A telescopic fork that carries 30 kg totes is driven through a toothed rack, and this part turns that rack. All distances are along its axis from the rack's middle. The rack is 20 mm wide, module 2 with a 20° pressure angle, and its pitch line runs 20 mm from the axis. Two sealed 12 x 28 x 8 bearings sit from 33 to 41 mm on either side. On one side a gearbox with a 12 mm hollow shaft, keyed for a 4 x 4 x 40 key, reaches from 96 to 160 mm. It gives 17.5 N m rated and 40 N m at peak, both ways, at about 200 rpm. Rack and pinion together should have 0.24 mm of backlash. Yearly need: 40.

A pitch radius of 20 mm at module 2 means 20 teeth. At 40 N m they push with 2,000 N, about 150 MPa in the tooth root over the 20 mm face.

The shaft decides the steel. Beside the 2.5 mm deep keyway only 9.5 mm of the 12 remain, and 40 N m gives up to 240 MPa of shear there. That suits 42CrMo4, which also takes induction hardening on the teeth.

Gear and shaft are one piece: turned, hobbed, keywayed, hardened, then ground on the journals. No hub joint has to fit beside the teeth.

Shoulders of 16 mm run out to 33 mm each way and locate the bearings' inner rings. The seats are 12.01 mm for a light press. Beyond them the long end is 11.98, so a bearing slides freely over it to its seat, and the gearbox slides on too. It ends at 157 mm, inside the hollow shaft. Each tooth is 0.12 mm thinner than nominal, half of the backlash.

CAD program (CadQuery, mm):

```python
"""Fork pinion."""

import math
import cadquery as cq

BASE_CHEEK = (12, 540, 150)
BASE_CHEEK_X = 39
MODULE = 2
TEETH = 20
RACK = (20, 16)
BACKLASH = 0.24
PINION_SEAT, PINION_SHOULDER, PINION_END, PINION_KEY, PINION_KEY_X = 12, 16, 157, (4, 4, 40), 133
PINION_BEARING = (12, 17.1, 28, 8)  # bore, rim, outside, width
BEARING_GRIP = 0.01


def turned(outline):
    """A round piece, from the (radius, z) corners of its half section."""
    return cq.Workplane("XZ").polyline(outline).close().revolve(360, (0, 0, 0), (0, 1, 0))


PINION_KEY_DEPTH = 2.5
PINION_R, PINION_SPAN = MODULE * TEETH / 2, BASE_CHEEK_X - BASE_CHEEK[0] / 2
JOURNAL_R, JOURNAL_END = (PINION_SEAT + BEARING_GRIP) / 2, PINION_SPAN + PINION_BEARING[3]
PINION_OUTLINE = [(0, -JOURNAL_END), (JOURNAL_R - 0.5, -JOURNAL_END), (JOURNAL_R, 0.5 - JOURNAL_END), (JOURNAL_R, -PINION_SPAN), (PINION_SHOULDER / 2, -PINION_SPAN),
                  (PINION_SHOULDER / 2, -RACK[0] / 2), (PINION_R + MODULE, -RACK[0] / 2), (PINION_R + MODULE, RACK[0] / 2), (PINION_SHOULDER / 2, RACK[0] / 2),
                  (PINION_SHOULDER / 2, PINION_SPAN), (JOURNAL_R, PINION_SPAN), (JOURNAL_R, JOURNAL_END), (PINION_SEAT / 2 - 0.01, JOURNAL_END + 1),
                  (PINION_SEAT / 2 - 0.01, PINION_END - 0.5), (PINION_SEAT / 2 - 0.51, PINION_END), (0, PINION_END)]
PRESSURE = math.radians(20)


def flank(radius):
    """Half the angle of a pinion tooth at a radius."""
    involute = lambda a: math.tan(a) - a
    base = PINION_R * math.cos(PRESSURE)
    return (math.pi * MODULE - BACKLASH) / (4 * PINION_R) + involute(PRESSURE) - involute(math.acos(min(1, base / radius)))


root, base, tip = PINION_R - 1.25 * MODULE, PINION_R * math.cos(PRESSURE), PINION_R + MODULE + 0.4
edge = [(r * math.cos(math.pi / TEETH - flank(r)), r * math.sin(math.pi / TEETH - flank(r))) for r in (root, *[base + (tip - base) * k / 5 for k in range(6)])]
lower = [(x, -y) for x, y in edge]
gap = (
    cq.Workplane("XY")
    .moveTo(*lower[0])
    .lineTo(*lower[1])
    .spline(lower[2:], includeCurrent=True)
    .lineTo(*edge[-1])
    .spline(edge[-2:0:-1], includeCurrent=True)
    .lineTo(*edge[0])
    .close()
    .extrude(RACK[0] / 2, both=True)
)
gaps = (
    cq.Workplane("XY")
    .polarArray(0, 180 / TEETH, 360, TEETH)
    .eachpoint(lambda loc: gap.val().moved(loc))
)
keyway = (
    cq.Workplane("YZ", origin=(PINION_SEAT / 2, 0, PINION_KEY_X))
    .slot2D(PINION_KEY[2], PINION_KEY[0], 90)
    .extrude(-PINION_KEY_DEPTH)
)
pinion = turned(PINION_OUTLINE).cut(gaps).cut(keyway)

result = pinion
```
